Needed: 504,000 hinge pins a year for the tracks of a model tank. A pin passes through 1.6 mm holes across the full 40 mm of the track. Counted from the centre plane, the outermost lug, from 16.5 to 20 mm, belongs to the link that must hold the pin; the pads between the lugs have to turn on it freely. The pin goes in from the outer side only. At the other end it may not stand out, since the hull is close by. Owners drive pins out and back to change links. The pull is at most 70 N, shared by four shear planes, in dust and damp.

Strength is easy: 70 N over four planes of 1.5 mm wire is 10 MPa. The work lies in holding the pin without a second part.

The wire is 1.5 mm, so it turns with 0.1 mm of play. The last 2.5 mm before the head is knurled up to 1.67 mm, 0.07 mm over the hole, and bites there. That length lies wholly inside the 3.5 mm outer lug, so the pads stay free.

A head 2.2 mm across and 0.5 mm thick stops the pin at the right depth. The far end then lies 0.3 mm inside the track's edge, and its chamfer finds the holes.

Heading and knurling from wire wastes almost nothing at this volume. Stainless steel 304 needs no plating, which the knurl and every refit would scrape off.

CAD program (CadQuery, mm):

```python
"""Track pin."""

import cadquery as cq

TRACK_W = 40
PIN_D = 1.5
PIN_KNURL = (1.67, 2.5)
PIN_HEAD = (2.2, 0.5)


def stepped(steps):
    """(radius, z) points of a shaft from (diameter, from, to) steps, with a lead-in on each outer corner."""
    points = [(0, steps[0][1])]
    for k, (d, a, b) in enumerate(steps):
        before, after = steps[k - 1][0] if k else 0, steps[k + 1][0] if k + 1 < len(steps) else 0
        for other, z, way in ((before, a, 1), (after, b, -1)):
            if d - other >= 0.3:
                lead = min(0.3, (d - other) / 4)
                points += [(d / 2 - lead, z), (d / 2, z + way * lead)][::way]
            else:  # a low step is all lead-in
                points.append((d / 2, z + way * 0.3 * (d > other)))
    return points + [(0, steps[-1][2])]


def pin_profile():
    end = TRACK_W / 2
    return stepped([(PIN_D, 0.3 - end, end - PIN_KNURL[1]), (PIN_KNURL[0], end - PIN_KNURL[1], end), (PIN_HEAD[0], end, end + PIN_HEAD[1])])


points = pin_profile()

result = cq.Workplane("XZ").polyline(points).close().revolve(360, (0, 0, 0), (0, 1, 0))
```
